- Cross-wall in a tracked robot's hull. It stiffens the hull and carries the water main.
- Datum: the main's axis; x across, z up, in mm.
- The main is 139.7 in diameter and is lowered in from above, complete.
- The hull is a folded tub: floor at z = −85, inner walls at x = ±290, inside bend radius 12. Decks lie on the wall at z = 55, outboard of x = ±200.
- A removable bar, 46 high and centred at z = 103, closes the top over the main. It has M16 threads at x = ±98 and ±148.
- At each side, hose ends pass through: 25 across at z = −49, centred between x = 110 and 152, and 15 across at z = −11, between x = 106 and 156. Their hoses, up to 17 across, run out to x = 202 at z = −45.
- At 3 g, each wall carries 2.3 kN m of bending across the hull.
- Mud and water. 160 a year.

Everything here lies in one plane, so the wall is a laser-cut plate of 10 mm S355, welded into the tub.

The main has to drop in from above, which calls for an open slot. Its half-width and bottom radius are 71.85 mm, 2 mm clear of the pipe. Only 13 mm of plate remain below it, too little to carry the bending alone. Two horns therefore rise to z = 126 and take the bolted bar, which becomes the upper chord. With 193 mm between bar and floor, it carries 2.3/0.193 = 12 kN. Four 17.5 mm holes pass its screws.

The horns are 170 mm wide from the middle, so they stand inboard of the decks.

Each hose opening spans x = 93 to 225 and z = −67 to 0, with 12 mm corners. It leaves a 21 mm web beside the slot. The lower outer corners are rounded to 14 mm, to clear the tub's bend.

The part in CadQuery (millimetres):

```python
"""Bulkhead. Drawn flat: x across, y up; the origin lies 345 under the main's axis."""

import cadquery as cq

BOTH = (1, -1)
CLEAR = {3: 3.4, 4: 4.5, 5: 5.5, 6: 6.6, 8: 9, 10: 11, 12: 13.5, 16: 17.5}


def doubled(half):
    """An outline from its half on +x."""
    return [*half, *[(-x, y) for x, y in reversed(half)]]


TUB_X, TUB_Z, DECK_Z, HULL = 300, 250, 400, 10  # DECK_Z: the decks' underside
FLOOR_Z = TUB_Z + HULL
HORN_X = 170
CAP_Z = (425, 471)
CAP_SCREWS = doubled([(x, sum(CAP_Z) / 2) for x in (98, 148)])
PIPE_Z = 345
PIPE_D = 139.7
ELBOW_R = 152
FLANGE_Z = PIPE_Z + ELBOW_R


def bulkhead(top, saddle_r):
    """The water main lies in a saddle between two horns."""
    plate = (
        cq.Workplane("XY")
        .polyline(doubled([(TUB_X - HULL, FLOOR_Z), (TUB_X - HULL, DECK_Z), (HORN_X, DECK_Z), (HORN_X, top)]))
        .close()
        .extrude(HULL)
        .edges("|Z and <Y")
        .fillet(14)
        .edges("|Z")
        .edges(cq.selectors.BoxSelector((-HORN_X - 1, DECK_Z - 1, -1), (HORN_X + 1, DECK_Z + 1, HULL + 1)))
        .fillet(8)
    )
    saddle = (
        cq.Workplane("XY")
        .moveTo(-saddle_r, FLANGE_Z)
        .lineTo(-saddle_r, PIPE_Z)
        .threePointArc((0, PIPE_Z - saddle_r), (saddle_r, PIPE_Z))
        .lineTo(saddle_r, FLANGE_Z)
        .close()
        .extrude(HULL)
    )
    screws = cq.Workplane("XY").pushPoints(CAP_SCREWS).circle(CLEAR[16] / 2).extrude(HULL)
    return plate.cut(saddle).cut(screws)


# hose ways
hose_ways = (
    cq.Workplane("XY")
    .pushPoints([(s * (93 + 225) / 2, (278 + 345) / 2) for s in BOTH])
    .rect(225 - 93, 345 - 278)
    .extrude(HULL)
    .edges("|Z")
    .fillet(12)
)

result = bulkhead(CAP_Z[1], PIPE_D / 2 + 2).cut(hose_ways)
```
